- Closes the gear end of a small folded linear actuator and carries the pin of its middle gear. 1,000 a year.
- Datum: screw axis, on the case's end face. The motor axis is 10.2 mm above it, and the middle gear turns midway on a 2 mm pin.
- The case is 11.6 mm wide. Its end has an 8 mm bore on the screw axis, a 10 mm bore on the motor axis, a 6.1 mm bore midway that opens into both and houses the middle gear, and M1.6 threads at ±4.2 mm across and ±3.6 mm up.
- A square load cell with matching holes is clamped behind the cover.
- Gears start 1 mm inside the case. The screw's end, with a nut 4 mm across flats, stands 0.6 mm out of the face.
- Above 11 mm the fork of a thumb joint closes in. Its two lugs stand 8.2 mm apart there, and its link axle comes within 2 mm of the case face.
- Loads: 200 N push or pull through the cell; 55 N across the gear pin.

Gear centres matter most, so the cover locates itself by the bores that already hold screw and motor. Two spigots, 7.98 and 9.98 mm across and 0.9 mm long, enter them. The 2 mm pin hole is reamed midway in the same set-up as the spigots. It runs through 3 mm of metal. The gear's middle overhangs the hole's by 3.1 mm, so 55 N presses at the hole's edge with 55 / (2 × 3) × (1 + 6 × 3.1 / 3) = 66 MPa, which the aluminium takes.

The part is milled from 6061-T6. The plate is 2.1 mm thick and takes the cell's push in plain compression round the screw axis. A 5.2 mm pocket, 1.8 mm deep from the spigot's end, clears the nut and the screw's end and leaves a 1.2 mm floor.

Behind the motor the plate narrows to 7.4 mm, which leaves 0.4 mm to each lug. Above 11 mm it steps back by 0.6 mm to 1.5 mm thick, and so clears the passing axle by about 0.5 mm.

CAD program (CadQuery, mm):

```python
"""Gear cover. Its two spigots enter the bores of screw and motor, and so set the idler midway between them. Behind the motor it narrows, to pass between the fork's lugs, and steps back from the link axle."""

import cadquery as cq

BOND = 0.02
LEAD_IN = 0.3
PIN_D = 2
CASE_W = 11.6
CASE_CHAMFER = 1.5
TWIN_FLOOR = 16
THRUST_D = 8
MOTOR_D = 10
MODULE = 0.3
TEETH = 17
GEAR_STEP = MODULE * TEETH
COVER_T, COVER_SPIGOT, COVER_RIB_W, COVER_SCREWS = 2.1, 0.9, 7.4, [(y, z) for y in (4.2, -4.2) for z in (3.6, -3.6)]
COVER_STEP, COVER_STEP_Z = 0.6, 11

h, c, rib = CASE_W / 2, CASE_CHAMFER, COVER_RIB_W / 2
side = [(h - c, -h), (h, c - h), (h, 7), (rib, 9.5), (rib, TWIN_FLOOR - 0.1)]

spigots = (
    cq.Workplane("YZ")
    .circle((THRUST_D - BOND) / 2)
    .extrude(COVER_SPIGOT)
    .union(cq.Workplane("YZ").center(0, 2 * GEAR_STEP).circle((MOTOR_D - BOND) / 2).extrude(COVER_SPIGOT))
    .union(cq.Workplane("YZ").center(0, GEAR_STEP).rect(3.8, 2 * GEAR_STEP).extrude(COVER_SPIGOT))
    .edges("|X")
    .edges(cq.selectors.BoxSelector((0, -2.5, 3), (COVER_SPIGOT, 2.5, 6)))
    .fillet(1.05)
)

step = (
    cq.Workplane("XY")
    .box(COVER_STEP, CASE_W, TWIN_FLOOR - COVER_STEP_Z, centered=(False, True, False))
    .translate((-COVER_T, 0, COVER_STEP_Z))
)

cover = (
    cq.Workplane("YZ", origin=(-COVER_T, 0, 0))
    .polyline([*side, *[(-y, z) for y, z in side[::-1]]])
    .close()
    .extrude(COVER_T)
    .edges("|X")
    .edges(cq.selectors.BoxSelector((-COVER_T, -h, 9.4), (0, h, 9.6)))
    .fillet(3.1)
    .edges("|X and >Z")
    .fillet(1)
    .union(spigots)
    .cut(step)
)

cover = (
    cover.faces(">X")
    .workplane(origin=(0, 0, 0))
    .pushPoints([(0, 0)])
    .hole(5.2, COVER_SPIGOT + 0.9)
    .pushPoints([(0, GEAR_STEP)])
    .cskHole(PIN_D, PIN_D + LEAD_IN, 90)
    .pushPoints(COVER_SCREWS)
    .hole(1.7)
)

result = cover
```
